When a temperature chamber is lowered into its cast frame, it needs something to stand on until it is bolted, and afterwards too. Two supports do this, one near each side; twelve a year.

The frame's floor is a cast surface, 460 mm deep from front to back, between the milled seats for the chamber's mounting strips. The chamber's flat steel underside, painted, must end up 14 mm above it. Measured from the frame's middle, a core hole in the floor ends at 430 mm and the chamber's side is at 503 mm; the support has to stand between them.

Chamber and door weigh about 3 kN together. The frame later turns over, but then other fixings hold the chamber. The supports themselves are glued to the floor before the chamber comes in. The outer steel stays near room temperature, with some condensation possible.

This is a spacer under light pressure, so a plain sawn bar will do: 40 × 450 mm and 14 mm high. Half the weight on one bar gives 1,500 / (40 × 450) = 0.08 MPa.

Phenolic laminate does not rust, carries little heat from chamber to frame, and is softer than steel, so the chamber can slide into place without cutting its paint.

At 40 mm wide the bar fits the 73 mm between core hole and chamber side, with 15 mm to spare at the hole and 18 mm at the chamber's side. At 450 mm long it stops 5 mm short of the milled seats at the frame's front and back. It has no holes, for glue holds it.

The part in FreeCAD (millimetres):

```python
"""Chamber rest, centred on x = y = 0 with its underside on z = 0; in the frame its middle stands 465 to either side of the frame's.

WINDOW_Z0 is the height of the frame's floor and CHAMBER_Z0 that of the chamber's underside, both from the point where the machine's axes cross.
"""

import FreeCAD as App
import Part
from FreeCAD import Vector

WINDOW_Z0 = -414
CHAMBER_Z = 205
CHAMBER_H = 605
CHAMBER_Z0 = CHAMBER_Z - CHAMBER_H
REST_W = 40
REST_L = 450

bar = Part.makeBox(REST_W, REST_L, CHAMBER_Z0 - WINDOW_Z0, Vector(-REST_W / 2, -REST_L / 2, 0))

result = bar
Part.show(result)
```
